When the wearer of a prosthetic knee kneels back, something solid must end the bend at 120°. This stop does it. Datum: the knee axis; down and rearward along the frame.

- At 120° the flat back of the knee head lies 11 mm below the axis and reaches to 22.5 mm behind it. It is 52 mm wide.
- Worst load: 115 N·m about the axis.
- The side frames are 52 mm apart inside and 8 mm thick here.
- A crank 30 mm wide swings through the middle. Below the head's landing plane it reaches 23.6 mm behind the axis.
- A crosshead slides past in front, up to 14 mm behind the axis. The frames' rear edge slopes here, from 27 mm behind the axis at the top to 29.5 mm at 32 mm below it. The rear cover's roof begins 30.3 mm behind the axis.
- The frames are put on from the sides, last.
- Outdoors. 100 a year.

The crank needs the middle, so the head lands on two ends, each 10.25 mm wide, with a gap of 31.5 mm between them. A web 4.5 mm thick joins them at the rear, 1.4 mm behind the crank's path. Its back, at 29.5 mm, stands up to 2.5 mm behind the frames and 0.8 mm clear of the cover's roof.

The gap's corners have a radius of 2.1 mm, for a 4 mm cutter, and clear the crank's square edges by 0.6 mm. A radius of 3.2 mm, for a 6 mm cutter, would leave only 0.2 mm, which side play and milling can use up.

The bar begins 16 mm behind the axis, 2 mm clear of the crosshead. The head therefore bears from 16 to 22.5 mm, on average at 19 mm: 115 N·m / 19 mm = 6 kN. On 133 mm² that is 45 MPa, well within 7075-T6.

Screws alone would hold this by friction. Two 4 mm dowels at each end take it in shear instead, 1.5 kN or 119 MPa each. They are pressed 6 mm into the bar and stand 6 mm into the frame, which slides over them from the side. One M4 screw between them draws each frame tight.

The height of 21 mm gives room for this row of three holes. The bar is milled from both sides, and its ends are tapped and reamed in a jig.

The model, in build123d:

```python
"""Flexion stop.

Origin: 6 mm behind the knee axis, at its height. y runs to the rear and z up, along the frame.
"""

import math
from build123d import *

CHEEK_IN = 26
BAR_TAP = 13
DOWEL_D = 4
DOWEL_HOLE_L = 7
DOWEL_PITCH = 13
BACKSTOP_Y, BACKSTOP_TOP, BACKSTOP_H, BACKSTOP_HOLE, BACKSTOP_WEB, BACKSTOP_GAP = (10, 23.5), -11, 21, (14.5, -22), 4.5, 31.5
DOWEL_PRESS = 0.01
BACKSTOP_R = 2.1  # the gap's corners, for a 4 cutter; they clear the crank's square edges
PITCH = {3: 0.5, 4: 0.7, 5: 0.8, 6: 1, 8: 1.25}
SIDES = (1, -1)
HIGH = (Align.CENTER, Align.CENTER, Align.MAX)
FAR = 600


def tan(degrees):
    return math.tan(math.radians(degrees))


DOWELS = [(BACKSTOP_HOLE[0], BACKSTOP_HOLE[1] + side * DOWEL_PITCH / 2) for side in SIDES]
OUTWARD = {side: Rot(0, 90 * side, 0) for side in SIDES}
BACKSTOP_ENDS = [Pos(side * CHEEK_IN, *BACKSTOP_HOLE) * OUTWARD[side] for side in SIDES]
DOWEL_SEATS = [Pos(side * CHEEK_IN, y, z) * OUTWARD[side] for side in SIDES for y, z in DOWELS]


def end_holes(ends):
    """An M4 thread in each end of a bar between the side frames."""
    core, drilled = 4 - PITCH[4], BAR_TAP + 1.6 * PITCH[4]
    with BuildPart() as holes:
        with Locations(*ends):
            Cylinder(4 / 2, BAR_TAP, align=HIGH)
            Cylinder(core / 2, drilled, align=HIGH)
            with Locations((0, 0, -drilled)):
                Cone(0, core / 2, core / 2 / tan(59), align=HIGH)
    return holes.part


front, rear = BACKSTOP_Y
with BuildPart() as bar:
    with BuildSketch(Plane.XY.offset(BACKSTOP_TOP)):
        with Locations((0, rear)):
            Rectangle(2 * CHEEK_IN, rear - front, align=(Align.CENTER, Align.MAX))
        with Locations((0, rear - BACKSTOP_WEB)):  # way for the crank lugs
            RectangleRounded(BACKSTOP_GAP, FAR, BACKSTOP_R, align=(Align.CENTER, Align.MAX), mode=Mode.SUBTRACT)
    extrude(amount=-BACKSTOP_H)
    add(end_holes(BACKSTOP_ENDS), mode=Mode.SUBTRACT)
    with Locations(*DOWEL_SEATS):
        Cylinder((DOWEL_D - DOWEL_PRESS) / 2, DOWEL_HOLE_L, align=HIGH, mode=Mode.SUBTRACT)

result = bar.part
```
